Design the impeller of a submerged axial pump that drains flooded garages.

Duty: 600 m³/h at 7 m of head and 2,600 rpm, with 75 N m on the shaft and 90 N m at peak. The water carries sand, and lumps of 25 mm must pass. Seen from the inlet it turns clockwise.

Interfaces, all on the shaft's axis:
- The shaft is 20 mm in diameter with a 6 mm key.
- The impeller is clamped between a seal sleeve of 31 mm and a washer of 30 mm, 60 mm apart.
- It runs inside a ring with a bore of 190 mm.
- The fixed hubs before and behind it are 76 mm in diameter, and the water should pass from one to the other without a step.

100 are needed a year, and tooling money is short.

Twisted blades in sandy water point to a stainless investment casting. Milling them from solid would take long at 100 a year. The hub is 76 mm in diameter and 60 mm long, flush with its neighbours.

I use three left-handed blades. Each wraps 80° round the hub, so seen along the shaft they do not overlap and the wax die can open that way. Between them about 45 mm stays free at the hub, enough for the lumps.

Measured along the shaft, a blade is about 9.5 mm thick at the hub and 5.5 mm at the tip, since bending is greatest at the root. It thins toward both edges for the flow, and a 1.5 mm fillet eases the root.

The tips are turned to 189 mm after casting, which leaves a gap of 0.5 mm in the ring. Hub faces and bore are turned too. The broached keyway lies between two blades.

The part in build123d (millimetres):

```python
"""Impeller."""

from build123d import *

Z = Vector(0, 0, 1)
KEY_W = 6
KEY_OUT = 2.8
BORE_D = 190
PUMP_FLANGE = 244
PUMP_HUB = 76
IMPELLER_L = 60
SHAFT_D = 20
BLADES, BLADE_T, BLADE_ROOT, TIP_GAP, ROOT_R = 3, 5, 10, 0.5, 1.5
BLADE = [(0, 7, 0.35), (-20, 16.5, 0.85), (-40, 27, 1), (-60, 39.5, 0.85), (-80, 53, 0.45)]  # angle, rise, share of the thickness: left-handed


def outline(points, plane=Plane.XY):
    """A face through the points (x, y) or (x, y, corner radius)."""
    face = Face(Wire.make_polygon([p[:2] for p in points]))
    for x, y, r in (p for p in points if len(p) > 2):
        face = face.fillet_2d(r, [face.vertices().sort_by_distance((x, y, 0))[0]])
    return plane * (face if face.normal_at().Z > 0 else -face)


def rod(start, way, d, length):
    return Solid.make_cylinder(d / 2, length, Plane(start, z_dir=way))


def block(x0, x1, y0, y1, z0, z1, r=0):
    box = Solid.make_box(x1 - x0, y1 - y0, z1 - z0, Plane((x0, y0, z0)))
    return box.fillet(r, box.edges()) if r else box


BLADE_TURN = (-BLADE[-1][0] - 360 / BLADES) / 2  # the keyway lies between two blades


def blended(rounds, webs):
    """Round bodies and the webs between them as one casting, with a fillet at every root."""
    casting = rounds[0].fuse(*rounds[1:], *webs)
    lies_on = lambda edge, solids: any(solid.distance_to(edge @ 0.5) < 1e-3 for solid in solids)
    return casting.fillet(ROOT_R, [edge for edge in casting.edges() if lies_on(edge, rounds) and lies_on(edge, webs)])


def blade(inner, outer, low, high, flare=0, camber=BLADE):
    """A blade between two radii, from `low` to `high` above its camber line, and thicker by `flare` a side at its root; it thins toward both edges."""
    profile = [(inner, low, -flare), (outer, low, 0), (outer, high, 0), (inner, high, flare)]
    cuts = [Plane.XZ.rotated((0, 0, angle)) * outline([(r, rise + share * z + root) for r, z, root in profile]) for angle, rise, share in camber]
    return Solid.make_loft([c.outer_wire() for c in cuts])


def impeller_blades(tip):
    one = blade(PUMP_HUB / 2 - 6, BORE_D / 2 + 8, -BLADE_T / 2, BLADE_T / 2, (BLADE_ROOT - BLADE_T) / 2) & rod(Z * -1, Z, 2 * tip, IMPELLER_L + 2)
    return [one.solids()[0].rotate(Axis.Z, BLADE_TURN + 360 * k / BLADES) for k in range(BLADES)]


def impeller_blank(stock=0):
    hub = rod(Z * -6, Z, PUMP_HUB, IMPELLER_L + 12)
    return blended([hub], impeller_blades(BORE_D / 2 - TIP_GAP + stock)) & rod(Z * -stock, Z, PUMP_FLANGE, IMPELLER_L + 2 * stock)


def keyway(length):
    return block(0, SHAFT_D / 2 + KEY_OUT, -KEY_W / 2, KEY_W / 2, 0, length)


with BuildPart() as impeller:
    add(impeller_blank())
    Hole(SHAFT_D / 2)
    add(keyway(IMPELLER_L), mode=Mode.SUBTRACT)

result = impeller.part
```
